The nose of a cart has a removable lid and removable side sheets. This frame stands upright behind one side sheet and holds both. Datum: the bulkhead's face for length y, the tips of the wheels' flanges, 20 below the floor, for height z.

It is welded to the bulkhead at y 0 and must end at y 806, where the nose's corner turns away. The lid lies on it at z 647; lid and a person together can put 1.2 kN on its top. A floor plate meets its inner face from z 90 to 100.

The 3 mm side sheet lies against the outer face, held by M8 screws at y 80, 350 and 620, at z 110 and 595. Devices on the sheet reach up to 50 inward and must stay free, with their nuts: a stop button at (735, 375), 40 across, a lamp at (720, 545) and an antenna at (450, 520), both with nuts 35 across.

Wet site; 80 a year.

What's wanted is a border to screw to and a large hole for the devices. Laser-cut 10 mm S235 gives both in one piece: 806 long, from z 80 to 647, with a window from y 70 to 766 and z 135 to 570.

The devices set the window. The stop button's block stays within y 755, and the lamp's nut at z 562, so both pass with some room.

That leaves a top bar 77 deep under the lid. With 1.2 kN in the middle of its 696 span it bends with 209 N m, or 21 MPa. The lower bar is 55 deep and takes the bottom screws just above the floor plate.

The six M8 holes are tapped in the plate. A 10 thickness gives a full diameter's worth of thread and more, so the sheet comes off from outside without loose nuts. They are tapped after welding, to stay in line with the sheet.

The part in FreeCAD (millimetres):

```python
"""Side frame, drawn lying flat: x is the length y from the bulkhead, y is the height z, and z is the thickness."""

import FreeCAD as App
import Part
from FreeCAD import Vector

HALF_L = 3150
NOSE_TOP = 650
SHEET = 3
SIDE_SCREW_Y, SIDE_SCREW_Z = (2330, 2600, 2870), (110, 595)
BEAM_HALF = 2230
PLATE_T = 20
NOSE_Y = BEAM_HALF + PLATE_T
FRAME_T = 10
FRAME_Z = (80, NOSE_TOP - SHEET)
FRAME_Y = HALF_L - SHEET - FRAME_T
FRAME_CORNER = 81
SIDE_WINDOW_TOP = 570


def rect(x0, x1, y0, y1, r=0):
    block = Part.makeBox(x1 - x0, y1 - y0, FRAME_T, Vector(x0, y0, 0))
    if r:
        corners = [e for e in block.Edges if e.BoundBox.ZLength > FRAME_T / 2]
        block = block.makeFillet(r, corners)
    return block


def pierce(shape, points, d):
    return shape.cut([Part.makeCylinder(d / 2, FRAME_T + 2, Vector(x, y, -1)) for x, y in points])


SIDE_FRAME_HOLES = [(y - NOSE_Y, z) for z in SIDE_SCREW_Z for y in SIDE_SCREW_Y]


def make_side_frame():
    length = FRAME_Y - FRAME_CORNER - NOSE_Y
    frame = rect(0, length, *FRAME_Z)
    frame = frame.cut(rect(70, length - 40, FRAME_Z[0] + 55, SIDE_WINDOW_TOP, 25))
    return pierce(frame, SIDE_FRAME_HOLES, 8)  # M8


result = make_side_frame()
Part.show(result)
```
